- This part passes the torque of a geared motor to the conveyor roller tube round the motor.
- Positions are from the tube's cable end.
- Tube: steel, 45.3 mm bore, 48.3 mm outside. It may be drilled, but a flat belt runs on it, so nothing may stand proud.
- Motor shaft: steel, with an involute spline of 17 teeth, module 0.8, 25°, 14.9 mm outside, at 212.1 to 228.1 mm. The last 1.5 mm is chamfered. Before the spline is an 11.4 mm neck.
- The still motor casing ends at 202.4 mm; beyond the shaft the tube is empty.
- Torque: 2.9 N m at starts and stops, in both directions.
- The shaft must stay free to slide, since lengths vary and the casing grows when warm.
- Assembly: this part enters the empty tube from the cable end. The shaft follows, out of sight.
- Greased, closed in, 0 to 40 °C plus motor heat.
- Needed: 100,000 yearly.

The torque has to cross from a 14.9 mm spline to a 45.3 mm bore, while the shaft stays free endwise. A die casting gives that shape cheaply at 100,000 a year. Zinc is strong enough: with all teeth sharing, the flanks see 2,900 / (6.8 × 17 × 1.25 × 14.5) = 1.4 MPa.

The hub is a cup, so no section is a thick lump: a 3 mm web, a rim 14 mm long and a boss 21 mm long. The boss covers almost 15 mm of the spline. The spline is broached, and its mouth on the motor side has a 1.5 mm chamfer, because the shaft must find it unseen.

The rim is turned to 45.34 mm, a 0.04 mm press that centres the hub. Its leading edge tapers over 2 mm to start straight. Zinc creeps, so the press alone is not trusted with the torque. Four 4 mm radial holes, drilled together with the tube, take pins. Each carries 2,900 / (4 × 22.65) = 32 N, and the rim gives it about 4.3 mm of zinc.

CAD program (CadQuery, mm):

```python
"""Drive hub. Pressed and pinned in the tube. The greased spline slides in it, so that the casing can grow when warm."""

from math import acos, cos, pi, radians, sin, tan
import cadquery as cq

TUBE_D = 48.3
TUBE_BORE = 45.3  # 16 gauge, sized and cleared of its weld bead
HUB_PINS = 4
HUB_PIN_D = 4
PRESS = 0.04
EDGE = 0.5
ROOT_R = 0.8
HUB_PIN_L = 8  # ISO 8740
BOSS_D = 19
PRESSURE_ANGLE = 25
SPLINE_MODULE = 0.8
SPLINE = 17
SPLINE_D = 14.9
SPLINE_BORE = 12.4
SPLINE_LEAD = 1.5
HUB_W = 14
HUB_L = 21
HUB_WEB = 3
HUB_RIM = 4.5
HUB_LEAD = 2


def polar(radius, angle):
    return radius * cos(angle), radius * sin(angle)


def half_section(*points):
    """A profile of (radius, z) points, to revolve."""
    return cq.Workplane("XZ").polyline(points).close()


def involute(module, teeth, root, tip, thicker):
    """Teeth between two radii, the first on +x."""
    pitch, pressure = module * teeth / 2, radians(PRESSURE_ANGLE)
    foot = root + module / 5
    flank = []
    for radius in (foot + (tip - foot) * step / 5 for step in range(6)):
        roll = acos(min(1, pitch * cos(pressure) / radius))
        flank.append((radius, (pi * module / 2 + thicker) / (2 * pitch) + tan(pressure) - pressure - tan(roll) + roll))
    outline = cq.Workplane("XY").moveTo(*polar(foot, -flank[0][1]))
    for i in range(teeth):
        turn = 2 * pi * i / teeth
        rise = [polar(radius, turn - half) for radius, half in flank]
        fall = [polar(radius, turn + half) for radius, half in reversed(flank)]
        outline = (
            outline
            .spline(rise[1:], includeCurrent=True)
            .threePointArc(polar(tip, turn), fall[0])
            .spline(fall[1:], includeCurrent=True)
            .threePointArc(polar(root, turn + pi / teeth), polar(foot, turn + 2 * pi / teeth - flank[0][1]))
        )
    return outline.close()


def hub_holes():
    """Radial holes through the tube and the hub's rim, at z = 0."""
    pin = cq.Workplane("YZ").cylinder(HUB_PIN_L + 2, HUB_PIN_D / 2).val()
    return (
        cq.Workplane("XY")
        .polarArray((TUBE_D - HUB_PIN_L) / 2, 0, 360, HUB_PINS)
        .eachpoint(lambda loc: pin.moved(loc))
    )


def hub_casting(stock=0):
    """A cup with its web toward the motor, on +z; the pins lie at z = 0, which is 213 mm from the tube's cable end. Stock on the rim is drafted."""
    side, rim, boss = HUB_W / 2, (TUBE_BORE + PRESS) / 2, BOSS_D / 2
    web, inside, end = side - HUB_WEB, rim - HUB_RIM, side - HUB_L
    return (
        half_section(
            (0, end), (boss - EDGE, end), (boss, web), (inside, web), (inside + EDGE, -side), (rim - EDGE, -side),
            (rim + stock, HUB_LEAD * (1 + stock / EDGE) - side), (rim + 2 * stock, side), (0, side))
        .revolve(360, (0, 0, 0), (0, 1, 0))
        .faces("|Z").faces(">Z[-2]").edges()
        .fillet(ROOT_R)
    )


def hub_spline():
    return involute(SPLINE_MODULE, SPLINE, SPLINE_BORE / 2, SPLINE_D / 2 + 0.1, 0)


def hub_countersink():
    """The 45 degree lead into the spline, from the motor side."""
    side, lead = HUB_W / 2, SPLINE_BORE / 2 + SPLINE_LEAD
    return half_section((0, side), (lead, side), (0, side - lead)).revolve(360, (0, 0, 0), (0, 1, 0))


hub = (
    hub_casting()
    .cut(hub_spline().extrude(HUB_L, both=True))
    .cut(hub_countersink())
    .cut(hub_holes())
)

result = hub
```
